- Winds one line of a cable robot. Its angle is the only measure of the line's length, so every turn must pay out the same.
- Datum: the turning axis and the motor-side end.
- Line: 0.4 mm braid, 1,340 mm of travel, pull up to 11 N. Its end must be held here.
- Line guide: 51 mm below the axis, 8.8 mm to the right as seen from the motor and 11.4 mm from the datum end. The line should hang plumb across the axis, and may slant 12° at most along it.
- Motor shaft: 5.4 mm with two flats 3.7 mm apart, reaching 5.8 mm in; 0.045 N m rated, 0.1 N m at most.
- Far end: a 3 mm steel pin, fixed in a bearing, slides in by 7.2 mm. It must be possible to push it out again.
- Space between the side walls: 25.6 mm.
- Saddle: fixed under the core, between the flanges, to keep slack turns in place. It is 20.8 mm wide and hollowed to 18.7 mm across, about the turning axis.
- Four needed a year, for indoor use.

Equal turns mean a single layer in a groove. The guide's offset sets the line's radius at 8.84 mm, so a turn pays out 55.5 mm and the travel takes 24.1 turns. Three dead turns relieve the knot, and 28 turns at 0.75 mm pitch fit between flanges 22 mm apart. The slant stays near 10°.

The groove is a 60° V with lands only 0.1 mm wide, so the spool is printed in resin, upright, with its supports on the motor's end.

- The core is 18 mm and the flanges 24 mm. The saddle clears the core by 0.35 mm, less than the line's thickness, and each flange by 0.6 mm. The overall length of 25 mm leaves 0.3 mm at each wall.
- The flatted hole has 0.2 mm play. At rated torque the flats press with 45 / (3.9² x 5.8 / 6) = 3 MPa.
- The pin's hole is drilled to 3.1 mm, 9 mm deep. A 2 mm hole behind it lets a punch push the pin out.
- The line passes through a 1.2 mm hole to a knot in a ring-shaped pocket, 4 mm deep in the far end.

The part in FreeCAD (millimetres):

```python
"""Spool."""

import math
import FreeCAD as App
import Part
from FreeCAD import Vector

SPOOL_D, FLANGE_D, SPOOL_W, FLANGE_T = 18, 24, 22, 1.5
GROOVE_PITCH, GROOVE_W, GROOVE_ANGLE, GROOVE_TURNS = 0.75, 0.65, 60, 28  # a left-handed V groove lays the line in one layer
WOUND_TURNS = 11.5
SPOOL_GAP = 0.3
SPOOL_PLAY, SPOOL_END_PLAY = 0.2, 0.8  # round the motor's shaft and beyond its end
ANCHOR_D, KNOT_ROOM = 1.2, (8, 14, 4)  # the line's end goes through the core to a knot in a ring-shaped pocket
WALL_T = 2.5
PIN_HOLE = 3.1
PIN_DEPTH = 9
PUNCH_HOLE = 2
SPOOL_HALF = SPOOL_W / 2 + FLANGE_T
GROOVE_ROOT = (SPOOL_D - GROOVE_W / math.tan(math.radians(GROOVE_ANGLE / 2))) / 2
GROOVE_START = SPOOL_HALF + GROOVE_TURNS * GROOVE_PITCH / 2  # at the far end, where the line is anchored
SHAFT_D = 5.4
SHAFT_FLATS = 3.7
SHAFT_OUT = 8.6


def groove_path(turns, radius):
    """From the anchor toward the motor. With WOUND_TURNS on the spool, the line leaves it on the +x side."""
    helix = Part.makeHelix(GROOVE_PITCH, turns * GROOVE_PITCH, radius, 0, True)
    turn = App.Rotation(Vector(0, 0, 1), -360 * WOUND_TURNS) * App.Rotation(Vector(1, 0, 0), 180)
    helix.Placement = App.Placement(Vector(0, 0, GROOVE_START), turn)
    return helix


length, (hub_d, room_d, room_depth) = 2 * SPOOL_HALF, KNOT_ROOM
path = groove_path(GROOVE_TURNS, GROOVE_ROOT)
start = path.Edges[0]
anchor = start.valueAt(start.FirstParameter)
outward = Vector(anchor.x, anchor.y, 0).normalize()
flank = (SPOOL_D + GROOVE_PITCH / 10) / 2 - GROOVE_ROOT
half = flank * math.tan(math.radians(GROOVE_ANGLE / 2))

spool = Part.makeCylinder(SPOOL_D / 2, length).multiFuse([
    Part.makeCylinder(FLANGE_D / 2, FLANGE_T),
    Part.makeCylinder(FLANGE_D / 2, FLANGE_T, Vector(0, 0, length - FLANGE_T)),
]).removeSplitter()

room_base = Vector(0, 0, length - room_depth)
room = Part.makeCylinder(room_d / 2, room_depth, room_base)
spool = spool.cut(room.cut(Part.makeCylinder(hub_d / 2, room_depth, room_base)))

# the pin slides in; the small hole lets pin and bearing be pushed out
spool = spool.cut(Part.makeCylinder(PUNCH_HOLE / 2, length))
spool = spool.cut(Part.makeCylinder(PIN_HOLE / 2, PIN_DEPTH, Vector(0, 0, length - PIN_DEPTH)))
spool = spool.cut(Part.makeCone(PIN_HOLE / 2, PIN_HOLE / 2 + 0.5, 0.5, Vector(0, 0, length - 0.5)))

# TT motor shaft with two flats
shaft_depth = SHAFT_OUT - WALL_T - SPOOL_GAP + SPOOL_END_PLAY
shaft_flats = SHAFT_FLATS + SPOOL_PLAY
shaft = Part.makeCylinder((SHAFT_D + SPOOL_PLAY) / 2, shaft_depth).common(
    Part.makeBox(SPOOL_D, shaft_flats, shaft_depth, Vector(-SPOOL_D / 2, -shaft_flats / 2, 0)))
spool = spool.cut(shaft)
rim = [e for e in spool.Edges
       if all(abs(v.Z) < 1e-5 and math.hypot(v.X, v.Y) < SHAFT_D for v in e.Vertexes)]
spool = spool.makeChamfer(0.4, rim)

top = anchor + outward * flank
profile = Part.makePolygon([anchor, top + Vector(0, 0, half), top - Vector(0, 0, half), anchor])
groove = path.makePipeShell([profile], True, True)
spool = spool.cut(groove)
spool = spool.cut(Part.makeCylinder(
    ANCHOR_D / 2, SPOOL_D - room_d, anchor + outward - Vector(0, 0, ANCHOR_D / 4), outward * -1))

result = spool
Part.show(result)
```
